When our transformer stands as a tower, its steel top shows rivets, threads and slots. Cover them with a piece that one screw releases.

y runs from the bezel's face, x from mid-width, z from the case's top. The case is 130 mm wide and ends at y 660. Its top, about 1.65 mm thick with paint, has slots of 2.5 × 22 mm (long way along y) at x ±45, centred on y 128, 318 and 568. At the rear edge is a notch, 22 × 3.5 mm. The rear panel's face lies at y 657, with an M4 thread at x 0, z −13. From y 0 to 30 the bezel reaches up to z −0.5; it must slide out forward.

Rack posts leave 18 mm above the case. The piece must stay on in 10 g shocks under its own weight. Annual quantity: 2000, in rooms from 0 to 40 °C.

With a single screw at the rear, something else must hold 660 mm of length. Six hooks do: the cap drops into the slots, slides 8 mm forward, and each toe then lies 7 mm under the steel. Throats of 1.9 mm take the painted sheet. A tongue behind the rear panel takes the screw, which blocks the way back. Its hole is a fork open downward, so the mould forms it without a slide of its own.

PC-ABS V0, injection moulded, gives hooks, ribs and skin in one piece; two slides form the throats from the sides.

The cap is 11 mm high, within the 18 mm, and its nose slopes down to 3 mm over the first 57. Walls are 3 mm. Two long ribs at x ±45 bear on the case directly above the hooks, and seven cross ribs stiffen the roof. Outward of the long ribs the underside rises by 1°, so the rim can't rock on the steel. Each side wall has a 21 × 3.5 mm notch.

CAD program (CadQuery, mm):

```python
"""Tower cap. Its long ribs lie on z = 0, with the nose at y = 0."""

import math
import cadquery as cq

RIGHT = (1, 0, 0)
BELOW = (0, 0, -1)
WIDTH = 130
DEPTH = 660
HEIGHT = 432
HALF = WIDTH / 2
BEZEL_DEPTH = 30
SHEET = 1.5  # the case's top, without paint
M4_CLEAR = 4.5
REAR_INSET = 3
REAR_Y = DEPTH - REAR_INSET
FACE_HALF = 62.5
BEZEL_EDGE_R = 1
ROOT_R = 0.7  # roots of ribs and corners of slots
DRAFT = 1
RIB_DRAFT = 0.6
CAP_H = 11
CAP_HALF = 64.5
CAP_NOSE = 57
CAP_NOSE_H = 3
CAP_DRAFT = 3
CAP_WALL = 3
CAP_NOTCH = (21, 3.5)
CAP_NOTCH_Y = 181.5
CAP_RIB = 1.8
CAP_RIB_X = 45
CAP_SEAT_X = CAP_RIB_X - CAP_RIB  # outward of here the underside rises by the draft
CAP_CROSS_RIBS = [75 + 85 * k for k in range(7)]
CAP_CROSS_RIB_H = 6
CAP_HOOK_Y = (110, 300, 550)  # tips of the toes
CAP_HOOK = (20, 9)  # length and drop
CAP_TOE = 8
CAP_THROAT = SHEET + 0.4  # takes the painted sheet
CAP_LEAD_IN = (2, 0.6)
CAP_TONGUE = (20, 18)
CAP_SCREW_Z = HEIGHT - 13


def lean(length, angle=DRAFT):
    """How far a drafted face moves over that length."""
    return length * math.tan(math.radians(angle))


def sharp_edges(part):
    """The sharp edges in a piece's hollows."""
    edges = []
    for edge in part.Edges():
        middle = edge.positionAt(0.5)
        n = [face.normalAt(middle) for face in edge.ancestors(part, "Face").Faces()]
        if n[0].getAngle(n[-1]) > math.radians(3) and part.isInside(middle + (n[0] - n[-1]).normalized() * 0.05):
            edges.append(edge)
    return edges


def cap_shell(inset):
    """The cap's outer body, or with an inset the room under its walls."""
    half = [(FACE_HALF - inset, 3 * inset), (CAP_HALF - inset, BEZEL_DEPTH), (CAP_HALF - inset, DEPTH - inset)]
    shell = (
        cq.Workplane("XY")
        .polyline(half + [(-x, y) for x, y in half[::-1]])
        .close()
        .extrude(CAP_H - inset, taper=CAP_DRAFT)
    )
    nose = (  # sloping nose
        cq.Workplane("YZ")
        .polyline([(0, CAP_NOSE_H - inset), (CAP_NOSE, CAP_H - inset), (0, CAP_H)])
        .close()
        .extrude(HALF, both=True)
    )
    return shell.cut(nose)


def under_cap():
    """The room under the cap. It rises to each side, so that the long ribs bear and the rim leaves a shadow gap."""
    half = [(WIDTH, -WIDTH), (WIDTH, lean(WIDTH - CAP_SEAT_X)), (CAP_SEAT_X, 0)]
    return (
        cq.Workplane("XZ", origin=(0, DEPTH / 2, 0))
        .polyline(half + [(-x, z) for x, z in half[::-1]])
        .close()
        .extrude(DEPTH, both=True)
    )


def throat_profile(grow, radius):
    """The outline of the room over a toe, grown on all sides, with its inner corners rounded."""
    run, fall = CAP_LEAD_IN
    slope = fall / run
    stretch = math.hypot(1, slope)
    points = [
        (CAP_TOE + grow, grow),
        (-run - grow, grow),
        (-run - grow, -CAP_THROAT - slope * (2 * run + grow) - stretch * grow),
        (run + grow * (stretch - 1) / slope, -CAP_THROAT - grow),
        (CAP_TOE + grow, -CAP_THROAT - grow),
    ]
    return cq.Sketch().polygon(points + points[:1]).vertices(">X").fillet(radius)


def cap_throat(length):
    """The room over the toe of a right-hand hook, for that length; it widens outward by the draft."""
    inner = throat_profile(0, ROOT_R - lean(length))
    outer = throat_profile(lean(length), ROOT_R)
    return (
        cq.Workplane("YZ", origin=(CAP_SEAT_X, 0, 0))
        .placeSketch(inner, outer.moved(cq.Location((0, 0, length))))
        .loft()
    )


def cap_notches():
    """A notch in each side wall."""
    return (
        cq.Workplane("XY")
        .pushPoints([(-CAP_HALF, CAP_NOTCH_Y), (CAP_HALF, CAP_NOTCH_Y)])
        .rect(3 * CAP_WALL, CAP_NOTCH[0])
        .extrude(CAP_NOTCH[1], taper=CAP_DRAFT)
        .edges(">Z and |X")
        .fillet(ROOT_R)
    )


roof, (length, drop) = CAP_H - CAP_WALL, CAP_HOOK

# two long ribs, each with three hooks that slide under the case's top
start, end = CAP_NOSE + CAP_WALL, DEPTH - CAP_WALL / 2
outline = [(start, roof), (start + roof, 0)]
for y in CAP_HOOK_Y:
    outline += [
        (y, 0),
        (y + lean(drop, CAP_DRAFT), -drop),
        (y + length - lean(drop, CAP_DRAFT), -drop),
        (y + length, 0),
    ]
outline += [(end, 0), (end, roof)]
side = cq.Workplane("YZ", origin=(CAP_SEAT_X, 0, 0)).polyline(outline).close().val()
spines = cq.Workplane(obj=cq.Solid.extrudeLinear(side, [], cq.Vector(2 * CAP_RIB, 0, lean(2 * CAP_RIB))))
tip = CAP_RIB / 2 - lean(roof + drop, RIB_DRAFT)
spines = spines.intersect(
    cq.Workplane("XZ", origin=(CAP_RIB_X, 0, 0))
    .polyline([(-CAP_RIB / 2, roof), (-tip, -drop), (tip, -drop), (CAP_RIB / 2, roof)])
    .close()
    .extrude(-DEPTH)
)
throat = cap_throat(CAP_TOE)
for y in CAP_HOOK_Y:
    spines = spines.cut(throat.translate((0, y, 0)))
spines = spines.mirror("YZ", union=True)

cross_ribs = (
    cq.Workplane(cq.Plane((0, 0, roof), RIGHT, BELOW))
    .pushPoints([(0, -y) for y in CAP_CROSS_RIBS])
    .rect(2 * CAP_HALF - CAP_WALL, CAP_RIB)
    .extrude(CAP_CROSS_RIB_H, taper=DRAFT)
)
tongue = (  # forked tongue for the locking screw
    cq.Workplane(cq.Plane((0, DEPTH - REAR_INSET / 2, 0), RIGHT, BELOW))
    .rect(CAP_TONGUE[0], REAR_INSET)
    .extrude(CAP_TONGUE[1], taper=RIB_DRAFT)
)
mouth = M4_CLEAR / 2 + lean(CAP_TOE, CAP_DRAFT)
fork = (
    cq.Workplane("XZ", origin=(0, REAR_Y, CAP_SCREW_Z - HEIGHT))
    .circle(M4_CLEAR / 2)
    .extrude(-REAR_INSET)
    .polyline([(-M4_CLEAR / 2, 0), (-mouth, -CAP_TOE), (mouth, -CAP_TOE), (M4_CLEAR / 2, 0)])
    .close()
    .extrude(-REAR_INSET)
)

cap = (
    cap_shell(0)
    .edges()
    .filter(lambda e: e.BoundingBox().zmin > 1 and abs(e.Center().y - CAP_NOSE) > 1)
    .fillet(BEZEL_EDGE_R)
    .cut(cap_shell(CAP_WALL))
    .cut(under_cap())
    .union(spines)
    .union(cross_ribs)
    .union(tongue)
)
cap = cap.newObject(sharp_edges(cap.val())).fillet(ROOT_R)
cap = cap.cut(cap_notches()).cut(fork)

result = cap
```
